A robot's wrist joint needs a blue ring that marks the joint and backs up the rubber seal in its gap. Heights are from the shoulder of the fixed housing, along the joint axis.

1. The housing is 156 mm across at the shoulder. Above it stands a spigot 148.0 mm in diameter and 12 mm high, which carries the ring for life.
2. The turning link is also 156 mm across. It starts at 13 mm height, turns ±180° at up to 180°/s and must not touch the ring.
3. The seal's foot lies round the spigot from 10 mm height. It is 152.8 mm across outside and about 1.5 mm thick, and needs about 0.25 mm of radial squeeze. Its lip reaches up to the turning link.
4. The ring may stand up to 1 mm proud of the necks.
5. It meets light knocks, wiping and coolant splash.
6. 500 a year.

The ring carries almost no load; it needs colour, toughness and a true seat for the seal. I mould it in blue PC-ABS. Turned from a solid disc, nine tenths of the plastic would become chips.

It is 12 mm high, level with the spigot, which leaves 1 mm to the turning link. The wall is about 4 mm. The bore is 148.3 mm at its narrowest, so adhesive has 0.15 mm all round, widening to 0.27 mm at the foot.

A rebate 2 mm deep and 2 mm wide in the upper edge takes the seal. It is 152.3 mm across, which squeezes the 152.8 mm foot by 0.25 mm a side.

Both walls are drafted from the lower face, where the mould parts: 0.2 mm over the outside's height and 0.12 mm in the bore. The outside is therefore 156.8 mm at the bottom and 156.4 mm at the top, at most 0.4 mm proud of the necks.

CAD program (FreeCAD, mm):

```python
"""Joint ring 156."""

import math
import FreeCAD as App
import Part
from FreeCAD import Vector

AXES = ("swivel", "shoulder", "elbow", "roll", "bend", "twist")
LEAD_IN = 0.5
RING_WIDTH = 12
RING_WALL = 4
RING_PLAY = 0.3
SEAL_REBATE = 2
NECKS = dict(zip(AXES, ((122, 63), (122, 12), (105, 6), (95, 33), (78, -2), (66, 7))))


def chamfered(points):
    """An outline whose corners (a, b, c) are broken by c."""
    out = []
    for k, (a, b, *size) in enumerate(points):
        if not size:
            out.append((a, b))
            continue
        for other in (points[k - 1], points[(k + 1) % len(points)]):
            length = math.dist((a, b), other[:2])
            out.append((a + (other[0] - a) * size[0] / length, b + (other[1] - b) * size[0] / length))
    return out


def turned(points):
    """The solid of an outline of (radius, z) about Z."""
    outline = [Vector(r, 0, z) for r, z in chamfered(points)]
    face = Part.Face(Part.makePolygon(outline + outline[:1]))
    return face.revolve(Vector(0, 0, 0), Vector(0, 0, 1), 360)


def joint_ring_outline(radius):
    """Drafted away from its lower face; the rebate takes the gap seal."""
    bore, rebate = radius - RING_WALL + RING_PLAY / 2, RING_WIDTH - SEAL_REBATE
    return [(radius + 0.4, 0), (radius + 0.2, RING_WIDTH, LEAD_IN), (bore + 2.05, RING_WIDTH), (bore + 2, rebate), (bore, rebate), (bore + 0.12, 0, LEAD_IN)]


axis = "bend"

ring = turned(joint_ring_outline(NECKS[axis][0]))

result = ring
Part.show(result)
```
